Lower half of a toy quadcopter's slide-in battery; 200,000 a year. Datum: middle of the front edge, underside; y to the tail, z up.

- A lid, 28 × 70 mm, closes it at z 13. A post under the lid at y 64 ends at z 2.8.
- Inside: a cell 24 × 46 × 10 mm, and upright at the front a board 24 × 11.7 × 1.6 mm, front face y 1.45. Spring contacts, 6 mm wide at x ±5, come from above and push on it with 3 N each.
- The aircraft guides it on rails at |x| 12.2 to 13.1, just below z 0, between kerbs 28.2 mm apart.
- Two catches stand below z −0.1 at |x| over 7.1, front faces y 62.5, with 2 mm free below the tray before them. A 14 mm wide notch between them admits a thumb.
- A charging plug, 7.2 × 4.2 mm, enters from +x at y 58, z 10.4.

One thumb must release it.

The latch shapes this part. A tongue 19 mm wide and 15 mm long is cut free in the 1 mm floor, with two barbs 1.2 mm high that snap in front of the catches and a grip for the thumb between them. Lifting the barbs clear takes about 7 N at the grip and strains the root some 1.4 %, which ABS stands. The lid's post stops the tongue after 1.8 mm, before it is overbent.

The rest is a box, 28 × 70 × 13 mm, with 1 mm walls and 1° of draft, injection moulded without slides. The openings in its walls all run up to the rim: two contact windows in front and a notch for the charging plug in the side, their edges leaning 3° where the mould's halves meet.

Two ribs stand behind the board and take the contacts' push, so the cell doesn't. The bottom edges are rounded by only 0.6 mm, which lets the nose find the rails and leaves the rails their full width. The chamfer cut along the front one takes off just 0.02 mm more.

The part in CadQuery (millimetres):

```python
"""Battery tray."""

import math
import cadquery as cq

WALL = 1.2  # ribs behind the cell's board
THIN = 1.0  # the tray's walls and floor
DRAFT = 1.0
SHUT_DRAFT = 3.0  # edges of open windows, beside which the mould's halves shut on each other
LEAN, SHUT_LEAN = (math.tan(math.radians(angle)) for angle in (DRAFT, SHUT_DRAFT))
PACK_L = 70
PACK_W = 28
PACK_H = 14
PACK_NOSE = 0.6
TRAY_CORNER_R, TRAY_EDGE_R = 1.2, 0.6  # the room's upright corners; the bottom edge, which leaves the rails their whole width
GUARD_Y = 1.45
GUARD_T = 1.6
CHARGE_Y = 58
CHARGE_DROP = 2.6
CHARGE_SHROUD = (7.2, 4.2)
TONGUE_Y = 51.5
TONGUE_END = 66.5
TONGUE_W = 19
BARB_Y = 62.4
BARB_H = 1.2
BARB_L = 3.4
THUMB_W = 13
CONTACT_X = 5
CONTACT_W = 6


def outline(x0, x1, y0, y1, z, blend=0):
    """A rectangular wire at height z; each corner is blended over that length."""
    plane = cq.Workplane("XY", origin=(0, 0, z))
    if not blend:
        return plane.polyline([(x0, y0), (x1, y0), (x1, y1), (x0, y1)]).close().val()
    return (
        plane.moveTo(x0 + blend, y0)
        .lineTo(x1 - blend, y0)
        .bezier([(x1, y0), (x1, y0 + blend)], includeCurrent=True)
        .lineTo(x1, y1 - blend)
        .bezier([(x1, y1), (x1 - blend, y1)], includeCurrent=True)
        .lineTo(x0 + blend, y1)
        .bezier([(x0, y1), (x0, y1 - blend)], includeCurrent=True)
        .lineTo(x0, y0 + blend)
        .bezier([(x0, y0), (x0 + blend, y0)], includeCurrent=True)
        .close()
        .val()
    )


def block(x0, x1, y0, y1, z0, z1, blend=0, tip=False, lean=LEAN):
    """A drafted prism that narrows from z0 to z1. x0 to y1: its sides at z0, or with tip at z1."""
    taper = abs(z1 - z0) * lean
    wires = []
    for z, by in ((z0, 0), (z1, taper)):
        if tip:
            by -= taper
        wires.append(outline(x0 + by, x1 - by, y0 + by, y1 - by, z, blend))
    return cq.Workplane(obj=cq.Solid.makeLoft(wires, True))


TRAY_H = PACK_H - THIN


def tray_body(wall=0.0, blend=1.6):
    return block(-PACK_W / 2 + wall, PACK_W / 2 - wall, wall, PACK_L - wall, TRAY_H, wall, blend)


def pad_window():
    half = CONTACT_W / 2 + 0.6
    return block(CONTACT_X - half, CONTACT_X + half, -2, THIN + 0.4, PACK_H + 1, THIN + 0.2, tip=True, lean=SHUT_LEAN)


def charge_notch():
    """Lets the shroud of the charging lead's plug in, round the socket's nose."""
    half, floor = CHARGE_SHROUD[0] / 2 + 0.2, TRAY_H - CHARGE_DROP - CHARGE_SHROUD[1] / 2 - 0.2
    return block(PACK_W / 2 - 2, PACK_W / 2 + 1, CHARGE_Y - half, CHARGE_Y + half, PACK_H + 1, floor, tip=True, lean=SHUT_LEAN)


room = tray_body(THIN, TRAY_CORNER_R).edges("<Z").fillet(THIN / 2)
tray = tray_body().edges("<Z").fillet(TRAY_EDGE_R).cut(room)

# back the cell's board against the contacts
rib = block(10, PACK_W / 2 - 0.7, GUARD_Y + GUARD_T, GUARD_Y + GUARD_T + WALL, THIN - 0.2, 6)
tray = tray.union(rib).union(rib.mirror("YZ"))

# frees the latch's tongue
tongue_l = TONGUE_END - TONGUE_Y
slot = (
    cq.Workplane("XY", origin=(0, TONGUE_Y, 0))
    .polyline([
        (-TONGUE_W / 2 - 1, 0),
        (-TONGUE_W / 2, 0),
        (-TONGUE_W / 2, tongue_l),
        (TONGUE_W / 2, tongue_l),
        (TONGUE_W / 2, 0),
        (TONGUE_W / 2 + 1, 0),
        (TONGUE_W / 2 + 1, tongue_l + 1),
        (-TONGUE_W / 2 - 1, tongue_l + 1),
    ])
    .close()
    .extrude(THIN)
)
tray = tray.cut(slot)

barb = (
    cq.Workplane("YZ", origin=(THUMB_W / 2 + 0.8, 0, 0))
    .polyline([(BARB_Y - BARB_L, 0), (BARB_Y - 0.3, -BARB_H), (BARB_Y, -BARB_H), (BARB_Y, 0)])
    .close()
    .extrude(TONGUE_W / 2 - THUMB_W / 2 - 0.8)
)
tray = tray.union(barb).union(barb.mirror("YZ"))
tray = tray.union(block(-THUMB_W / 2, THUMB_W / 2, TONGUE_END - 2.2, TONGUE_END, 0, -2.8, 0.5))

tray = tray.cut(pad_window()).cut(pad_window().mirror("YZ")).cut(charge_notch())

# only shaves the front edge, whose rounding leads the nose in
nose = (
    cq.Workplane("YZ")
    .polyline([(-1, PACK_NOSE + 1), (-1, -1), (PACK_NOSE + 1, -1)])
    .close()
    .extrude(PACK_W, both=True)
)
result = tray.cut(nose)
```
